- Joins a drive wheel to its axle on a mobile robot, so that the wheel comes off without disturbing the axle.
- Datum: the wheel's outer face; distances run inward along the axle.
- Axle: 20 mm, with a 6 mm parallel key 28 mm long from 12 to 40 mm. A 28 mm collar starts at 45 mm. The axle ends at 6.5 mm, where an M8 screw with a 30 mm washer clamps this part.
- Wheel: 10 mm web with a 36 mm centre bore and six M6 countersunk screws, 20 mm long, on a 70 mm circle. Behind the web is a recess 114 mm across.
- Loads: 26 N·m peak torque both ways; 460 N wheel load under braking.
- Dry hall; 100 a year.

The part is round and must run true, so it is turned from 6061-T6, its keyway broached, and its six M6 threads drilled and tapped in a jig.

It runs from 6 to 45 mm. At one end it meets the axle's collar. At the other it stands 0.5 mm past the axle's end, so the washer clamps the flange and not the axle.

The pilot is 35.96 mm across and 4 mm long: it centres the wheel, and the screws only clamp. The 86 mm disc is 12 mm thick, which gives the 20 mm screws 10 mm of thread behind the web.

At 26 N·m the key presses with 2,600 N on 22 x 2.5 mm of hub, or 47 MPa, which aluminium takes well. The hub behind the disc is 36 mm across, and a 2 mm bevel fills the corner between them.

The part in CadQuery (millimetres):

```python
"""Wheel flange. Keyed to the axle; its pilot centres the wheel"""

import cadquery as cq

BEARING = {6001: (12, 17.1, 28, 8), 6201: (12, 18.4, 32, 10), 6204: (20, 28.6, 47, 14)}  # bore, inner ring, outside, width
KEYWAY = {3: (1.8, 1.4), 4: (2.5, 1.8), 5: (3, 2.3), 6: (3.5, 2.8)}  # DIN 6885 by key width: depth in shaft and hub
LEAD_IN = 0.5
SLIP = 0.02  # what comes off a shaft for a slip fit
WHEEL_W = 45
WEB_T, WHEEL_PCD, PILOT_D = 10, 70, 36
FLANGE_D = 86
FLANGE_T = 12
PILOT_L = 4
AXLE_D = BEARING[6204][0]
WHEEL_KEY = 6


def half_section(*corners):
    """Half the section of a round piece about Z, from corners (diameter, z) or (diameter, z, chamfer)."""
    points = []
    for k, (d, z, *edge) in enumerate(corners):
        here = cq.Vector(d / 2, z)
        neighbours = [cq.Vector(other[0] / 2, other[1]) for other in (corners[k - 1], corners[(k + 1) % len(corners)])]
        points += [here + (other - here).normalized() * edge[0] for other in neighbours] if edge else [here]
    return cq.Workplane("XZ").polyline(points).close()


start, back, pilot = WEB_T - PILOT_L, WEB_T + FLANGE_T, PILOT_D - 2 * SLIP

hub = half_section(
    (AXLE_D, start, LEAD_IN),
    (pilot, start, LEAD_IN),
    (pilot, WEB_T),
    (FLANGE_D, WEB_T, LEAD_IN),
    (FLANGE_D, back, LEAD_IN),
    (PILOT_D, back, 2),
    (PILOT_D, WHEEL_W, 1),
    (AXLE_D, WHEEL_W, LEAD_IN),
).revolve(360, (0, 0, 0), (0, 1, 0))

keyway = cq.Workplane("XY").box(
    AXLE_D / 2 + KEYWAY[WHEEL_KEY][1], WHEEL_KEY, WHEEL_W, centered=(False, True, False)
)
wheel_screws = cq.Workplane("XY").polarArray(WHEEL_PCD / 2, 30, 360, 6).circle(6 / 2).extrude(back)

result = hub.cut(keyway).cut(wheel_screws)
```
